- Ties an upright tube to a level tube inside an airplane's tail. One is needed on each flank: 6,000 a year.
- Datum: where the post's axis meets the level tube's top face. y aft, z up.
- Level tube: 8 x 8 mm, top at z 0, running on both ways.
- Post: 8 x 8 mm, cut to stand on that face, leaning 28° aft from upright.
- The two tubes' flanks are flush.
- Load: 5 N up or down on the tailplane, 100 mm aft of the datum. That is 500 N mm at the joint, shared by the pair.
- A cable passes along each side, 2.4 mm off the tube's flank.
- Closed in foam for life, so it can't be inspected.

The post only stands on the tube, and that butt joint has 9 mm of length against a 500 N mm moment. A plate on each flank turns it into a lap joint.

I laser-cut it from 2 mm plywood, which glues well to carbon and leaves 0.4 mm to the cable. Along the level tube it runs 38 mm, from 18 mm ahead of the datum to 20 mm behind. Up the post it runs 21 mm in height, about 24 mm along the lean. The glued patch on the post is 8 × 24 mm. Each plate takes 250 N mm there, so the shear at the patch's corner is about 0.3 MPa, little for a wood joint.

The front and rear edges slope from the level tube to the post, so the plate has no free corner sticking into the foam. Its lower edge stops 0.5 mm short of the tube's underside.

The model, in OpenSCAD:

```openscad
// Post gusset, drawn flat: x is the brief's y, and y is its z. The brief's datum lies at x 614, y 55.

$fn = 96;

PLY = 2;
SPAR = 8;
POST_Y = 614;
POST_LEAN = 28;
GUSSET_Y = [596, 634];
GUSSET_KNEE = 62;
GUSSET_TOP = 76;
BACKBONE_Z = 51;
BACKBONE_TOP = BACKBONE_Z + SPAR / 2;

// The point y, z of the fin post's axis, or of a line off behind it.
function post_line(z, off = 0) =
    [POST_Y + (z - BACKBONE_TOP) * tan(POST_LEAN) + off / cos(POST_LEAN), z];

GUSSET = [
    [GUSSET_Y[0], BACKBONE_TOP - SPAR + 0.5],
    [GUSSET_Y[1], BACKBONE_TOP - SPAR + 0.5],
    [GUSSET_Y[1], BACKBONE_TOP],
    post_line(GUSSET_TOP, SPAR / 2),
    post_line(GUSSET_TOP, -SPAR / 2),
    post_line(GUSSET_KNEE, -SPAR / 2),
    [GUSSET_Y[0], BACKBONE_TOP]
];

module gusset() {
    linear_extrude(height = PLY)
        polygon(GUSSET);
}

gusset();
```
